Background: one arm of a robot's wrist fork has a belt room that must be closed but stay easy to open.

Needs, with x from the rear pulley's axis toward the front pulley at x = 84.5 mm:
1. Cover a room with end radii of 38 mm (rear) and 26 mm (front) and straight tangents. A raised pad round it has end radii of 49 and 37 mm.
2. Use the M3 threads in the pad: 44.5 mm from the rear axis at 80, 145, 215 and 280°, and 32.5 mm from the front axis at -90, 0 and 90°.
3. Press a foam gasket from 3 to 2 mm. It lies round the room in a seat 2 mm deep, whose outer edge has end radii of 41.5 and 29.5 mm.
4. A screw head near (46, -10) ends 0.5 mm below the pad's face. It must not be touched, even when someone leans on the outside with 200 N.
5. The fork swings close to fixtures, so stay slim.
6. 1,000 a year, IP65.

The screw head, 0.5 mm under the face, sets the thickness. The foam holds up next to nothing, so near that head the sheet spans about 71 mm, between the outer edges of the gasket's seat. Treated as a simply supported strip, 3 mm aluminium bends by 0.017 × 200 × 71² / 173,000 = 0.10 mm under 200 N. At 1.5 mm it would bend eight times as far, 0.8 mm, and touch.

A flat sheet of 5052-H32 is therefore enough, with no ribs or pressed dome, and it adds only 3 mm and low screw heads to the fork's side. The laser cuts outline and holes in one go.

The outline follows the pad, with end radii of 49 and 37 mm, so no edge overhangs and the cover rests on metal outside the gasket. Seven holes of 3.4 mm match the threads. Their 0.4 mm of play is harmless, because the cover locates nothing.

The model, in CadQuery:

```python
"""Belt cover."""

import math
import cadquery as cq

CLEARANCE = {3: 3.4, 4: 4.5, 5: 5.5, 6: 6.6, 8: 9, 10: 11, 12: 13.5}  # ISO 273, medium


def polar(radius, angle):
    return radius * math.cos(math.radians(angle)), radius * math.sin(math.radians(angle))


COVER = 3
A6_BELT_SPAN = 84.5
BELT_COVER = (49, 37)
BELT_COVER_SCREWS = ([polar(44.5, a) for a in (80, 145, 215, 280)]
                     + [(A6_BELT_SPAN + x, z) for x, z in (polar(32.5, a) for a in (-90, 0, 90))])


def lozenge(first, second, span):
    """Two circles of these radii, span apart along x, and their tangents."""
    lean = math.degrees(math.acos((first - second) / span))
    (x0, y0), (x1, y1) = polar(first, lean), polar(second, lean)
    return (
        cq.Workplane("XY")
        .moveTo(x0, y0)
        .threePointArc((-first, 0), (x0, -y0))
        .lineTo(span + x1, -y1)
        .threePointArc((span + second, 0), (span + x1, y1))
        .close()
    )


result = (
    lozenge(*BELT_COVER, A6_BELT_SPAN)
    .pushPoints(BELT_COVER_SCREWS)
    .circle(CLEARANCE[3] / 2)
    .extrude(COVER)
)
```
